In a toy gear motor this gear turns the drive through a right angle. It spins free on a fixed 2 mm steel pin at about 3,000 rpm and carries up to 12 mN m, lightly greased. Heights count from the 4.4 mm boss face that it rests on.

The motor's acetal pinion has 9 teeth, module 0.5, 20°, shifted 0.35, tip 5.7 mm and root 3.6 mm. Its axis crosses the pin's at height 4.55, and its full teeth begin 5.9 mm from the pin's axis and run outward. The reduction here is 3.2:1. The output of this gear drives a 35-tooth acetal wheel of module 0.5, shifted -0.2, 11 mm away, between heights 4.25 and 6.05, at 3.9:1. The teeth of both mates are thinned by 0.06 mm at the pitch circle, for backlash. The next gear on the pin begins at 6.55. A neighbouring hub limits the radius to 8.6 mm. Make 2,000,000 a year.

Both mates are acetal, so this one is nylon: unlike plastics wear each other less at this speed. The ratios give 29 face teeth and a 9-tooth pinion, and one injection moulding holds both in line.

The disc is 16.4 mm across, 0.4 mm short of the neighbouring hub. Its teeth are 1.1 mm high and lie between radii of 6.8 and 8.1 mm, well inside the motor pinion's length. Their flanks lean more toward the rim, as a face gear's must. Their tops clear the motor pinion's root by 0.15 mm.

The small pinion is shifted outward against undercut, and keeps 0.7 mm of wall over the 2.1 mm bore. A plain 6.2 mm foot surrounds it up to the height of the face teeth. No wheel meshes there, and the foot shortens the thin fins of the mould. At 6.35 mm in height, the gear has 0.1 mm of float at each end.

The model, in CadQuery:

```python
"""Crown gear: z = 0 is its underside, drawn 0.1 above the boss face, in the middle of its float. The levels below count from the motor's axis."""

from math import acos, cos, hypot, pi, radians, sin, tan
import cadquery as cq

LEAD_IN = 0.3
AXLE_D = 2
RUN_PLAY, END_FLOAT = 0.1, 0.1  # gears on their axles; at each thrust face, 0.3 a stack
MODULE = 0.5
PRESSURE_ANGLE = 20
THINNING = 0.06
ROOT_R = 0.15
CROWN_TEETH = 29
CROWN_PINION = (9, 0.4, 5.8, 3.5, MODULE)
CROWN_LEVEL = -4.45
SECOND_LEVEL = 3.25
SECOND_HUB_L = 1.25
CROWN_D, CROWN_T, CROWN_TOOTH_H = 16.4, 1.4, 1.1
CROWN_FOOT_D = 6.2  # a plain foot, as high as the face teeth, shortens the mould's fins between the pinion's teeth
CROWN_TOOTH = [(6.8, 0.8, 0.44), (7.25, 1.26, 0.45), (8.1, 1.55, 0.32)]  # radius, width at root and at tip


def polar(radius, angle):
    return radius * cos(angle), radius * sin(angle)


def root_radius(gear):
    return gear[3] / 2


def tip_radius(gear):
    return gear[2] / 2


def spur(gear, height):
    """An involute gear, with thinned teeth and rounded roots."""
    teeth, shift, _, _, module = gear
    pressure = radians(PRESSURE_ANGLE)
    base, root, tip = module * teeth / 2 * cos(pressure), root_radius(gear), tip_radius(gear)

    def half_angle(radius):
        roll = acos(min(1, base / radius))
        on_pitch = (pi / 2 + 2 * shift * tan(pressure) - THINNING / module) / teeth
        return on_pitch + (tan(pressure) - pressure) - (tan(roll) - roll)

    start = max(base, root + ROOT_R * 1.2)
    radii = [start + (tip - start) * (k / 5) ** 1.5 for k in range(6)]
    foot, pitch = half_angle(start), 2 * pi / teeth
    outline = cq.Workplane("XY").moveTo(*polar(root, -foot))
    for k in range(teeth):
        middle = k * pitch
        rising = [polar(r, middle - half_angle(r)) for r in radii]
        falling = [polar(r, middle + half_angle(r)) for r in reversed(radii)]
        outline = (
            outline.lineTo(*rising[0])
            .spline(rising[1:], includeCurrent=True)
            .threePointArc(polar(tip, middle), falling[0])
            .spline(falling[1:], includeCurrent=True)
            .lineTo(*polar(root, middle + foot))
            .threePointArc(polar(root, middle + pitch / 2), polar(root, middle + pitch - foot))
        )
    return (
        outline.close()
        .extrude(height)
        .edges("|Z")
        .filter(lambda e: abs(hypot(e.Center().x, e.Center().y) - root) < 0.001)
        .fillet(ROOT_R)
    )


def pinion_on(gear, height):
    """A pinion standing on z = 0; the upper ends of its teeth are chamfered to slide into mesh."""
    lead_in = (
        cq.Workplane("XZ")
        .moveTo(tip_radius(gear), height)
        .polygon(4, 2 * LEAD_IN)
        .revolve(360, (0, 0, 0), (0, 1, 0))
    )
    return spur(gear, height).cut(lead_in)


def make_crown_gear():
    height, bore_r = SECOND_LEVEL - SECOND_HUB_L - END_FLOAT - CROWN_LEVEL, (AXLE_D + RUN_PLAY) / 2
    top = CROWN_T + CROWN_TOOTH_H
    # a face gear's tooth: its flanks lean more toward the rim
    sections = [
        cq.Wire.makePolygon(
            [
                cq.Vector(radius, -root_w / 2, CROWN_T),
                cq.Vector(radius, root_w / 2, CROWN_T),
                cq.Vector(radius, tip_w / 2, top),
                cq.Vector(radius, -tip_w / 2, top),
            ],
            close=True,
        )
        for radius, root_w, tip_w in CROWN_TOOTH
    ]
    tooth = cq.Solid.makeLoft(sections, True)
    face_teeth = (
        cq.Workplane("XY")
        .polarArray(0, 0, 360, CROWN_TEETH)
        .eachpoint(lambda loc: tooth.moved(loc))
    )
    return (
        cq.Workplane("XY")
        .circle(CROWN_D / 2)
        .extrude(CROWN_T)
        .union(face_teeth)
        .union(pinion_on(CROWN_PINION, height))
        .union(cq.Workplane("XY").circle(CROWN_FOOT_D / 2).extrude(top))
        .cut(cq.Workplane("XY").circle(bore_r).extrude(height))
        .faces("<Z")
        .edges(cq.selectors.RadiusNthSelector(0))
        .chamfer(LEAD_IN)
    )


result = make_crown_gear()
```
